Job: the conductor inside one tubular battery plate. It gathers current from 19 tubes of packed mass and passes it to a strap. Datum: the plate's underside, at mid-width.
- Tubes: 8.2 mm bore, 9.6 mm pitch in one row, pushed on from below.
- Lower plugs reach from 3 to 12 mm, with 3.4 mm recesses whose floors are at 3 mm.
- A plastic strip is moulded round the conductor from 224 to 229 mm, with plugs 9.8 mm down into the tubes.
- The strap, of brass while there is no lead, is poured round the conductor's end from 258 to 264 mm, centred 56 mm to one side.
- Current: 133 A briefly, under 3 A/mm².
- Each conductor must stay centred in its tube.
- 120,000 a year. The foundry has no lead; trial cells are dry, working cells hold sulphuric acid.

At 120,000 a year a pressure die casting pays, and with no lead in the foundry the grid is zinc. That suits dry trials only: zinc dissolves in battery acid, so working grids are cast in antimonial lead, to the same shape, by a foundry that has it. Even for the trials, a zinc lug can't have the brass strap poured round it, as the brief has it: brass is poured at over 900 °C, and zinc melts by 420 °C. So the strap's designer is asked for a trial strap cast on its own, with pockets 6.4 mm deep and 22.8 x 6.8 mm at the floor, in which the lugs are glued. That leaves 0.4 mm for glue round each lug and over its end; the lug is straight from 242 mm up, so it slides in. Glue won't pass the 133 A, but a dry cell gives no current; for working cells the same designer is asked for a lead strap, poured round the lead lugs.

Each tube gets a 3 mm spine. It carries 7 A, or 1.0 A/mm². The 7.5 x 6 mm top bar is the tight place: beside the lug it carries 14 spines, 98 A over 44 mm², so 2.2 A/mm². The lug is 22 mm wide and is also where the die is fed, being the largest section.

Four fins per spine, 42 mm apart and turned 90° in succession, reach the tube wall and centre the spine both ways. Their ramped ends let the tube slide on. Roots thicken to 4.5 mm where the spines join the bar. The die parts through the spines' axes, and bar and lug draft 3° from there.

CAD program (FreeCAD, mm):

```python
"""Positive grid: zinc for dry trials, lead for working cells."""

import FreeCAD as App
import Part
from FreeCAD import Vector
from math import radians, sqrt, tan

CAST_DRAFT = 3
POST_Y = 56
PLATE_Z = 20
PLATE_W = 182
PLATE_H = 234
TUBE_D, TUBE_TOP, STRIP_H = 9, 224, 5
TUBES = 19
TUBE_PITCH = 9.6
FABRIC_T = 0.4
SPINE_D = 3
ROOT_D = 4.5
FIN_ROOT, FIN_TIP, FIN_H, FIN_RAMP, FIN_PITCH, FINS = 1.8, 0.9, 9, 4, 42, 4
FOOT_T = 3
TOP_BAR_T, LUG_W, LUG_DIP = 6, 22, 6
GROWTH_ROOM = 24  # between plates and straps, a tenth of a positive's height
FRAME_TOP = 8
TUBE_AT = [(0, (i - (TUBES - 1) / 2) * TUBE_PITCH) for i in range(TUBES)]
TUBE_BORE = TUBE_D - 2 * FABRIC_T
STRAP_Z = PLATE_Z + PLATE_H + GROWTH_ROOM
LUG_TOP = STRAP_Z + LUG_DIP - PLATE_Z


def lean(height, angle):
    """How far a drafted wall moves in over its height."""
    return abs(height) * tan(radians(angle))


def parted(outline, thickness):
    """An outline thickened both ways from the mould's parting plane, with draft."""
    half = thickness / 2
    inset = lean(half, CAST_DRAFT)
    return Part.makeLoft([outline(-half, inset), outline(0, 0), outline(half, inset)], True, True)


def plate_blank(thickness, bottom):
    """A plate's outline from bottom upward, with its lug toward -y."""

    def outline(x, inset):
        side = PLATE_W / 2 - inset
        low, top, lug_top = bottom + inset, PLATE_H - inset, LUG_TOP - inset
        lug_left = -POST_Y - LUG_W / 2 + inset
        lug_right = -POST_Y + LUG_W / 2 - inset
        # the inner corners keep their centres, so their radius grows with the inset
        r = FRAME_TOP + inset
        left, right, centre_z = lug_left - r, lug_right + r, top + r
        d = r / sqrt(2)
        p = [
            Vector(x, -side, low),
            Vector(x, side, low),
            Vector(x, side, top),
            Vector(x, right, top),
            Vector(x, lug_right, centre_z),
            Vector(x, lug_right, lug_top),
            Vector(x, lug_left, lug_top),
            Vector(x, lug_left, centre_z),
            Vector(x, left, top),
            Vector(x, -side, top),
        ]
        middles = {3: Vector(x, right - d, centre_z - d), 7: Vector(x, left + d, centre_z - d)}
        edges = []
        for i, start in enumerate(p):
            end = p[(i + 1) % len(p)]
            if i in middles:
                edges.append(Part.Arc(start, middles[i], end).toShape())
            else:
                edges.append(Part.LineSegment(start, end).toShape())
        return Part.Wire(edges)

    return parted(outline, thickness)


def turned(points):
    """A solid of revolution about z from its (radius, z) profile."""
    profile = [Vector(0, r, z) for r, z in points]
    face = Part.Face(Part.makePolygon(profile + profile[:1]))
    return face.revolve(Vector(0, 0, 0), Vector(0, 0, 1), 360)


def spine():
    """One spine with its thick root and the fins that centre it, ramped so that the tube slides over them"""
    tip = TUBE_BORE / 2
    # the blade runs on past the tip and the ends, and the ramped envelope trims it
    over = 1.2
    end = (FIN_ROOT - over * (FIN_ROOT - FIN_TIP)) / 2
    side = [(over * tip, end), (0, FIN_ROOT / 2), (-over * tip, end)]
    points = [Vector(x, y, -1) for x, y in side + [(-x, -y) for x, y in side]]
    blade = Part.Face(Part.makePolygon(points + points[:1])).extrude(Vector(0, 0, FIN_H + 2))
    fin = blade.common(turned([(0, 0), (tip, FIN_RAMP), (tip, FIN_H - FIN_RAMP), (0, FIN_H)]))

    rod = turned([
        (0, FOOT_T),
        (SPINE_D / 2, FOOT_T),
        (SPINE_D / 2, TUBE_TOP - STRIP_H),
        (ROOT_D / 2, TUBE_TOP),
        (ROOT_D / 2, TUBE_TOP + STRIP_H),
        (0, TUBE_TOP + STRIP_H),
    ])
    fins = []
    for i in range(1, FINS + 1):
        placed = fin.copy()
        placed.rotate(Vector(0, 0, 0), Vector(0, 0, 1), 90 * i)
        placed.translate(Vector(0, 0, i * FIN_PITCH))
        fins.append(placed)
    return rod.multiFuse(fins)


def make_positive_grid():
    bar = plate_blank(TOP_BAR_T, TUBE_TOP + STRIP_H / 2)
    rod = spine()
    return bar.multiFuse([rod.translated(Vector(x, y, 0)) for x, y in TUBE_AT])


result = make_positive_grid()
Part.show(result)
```
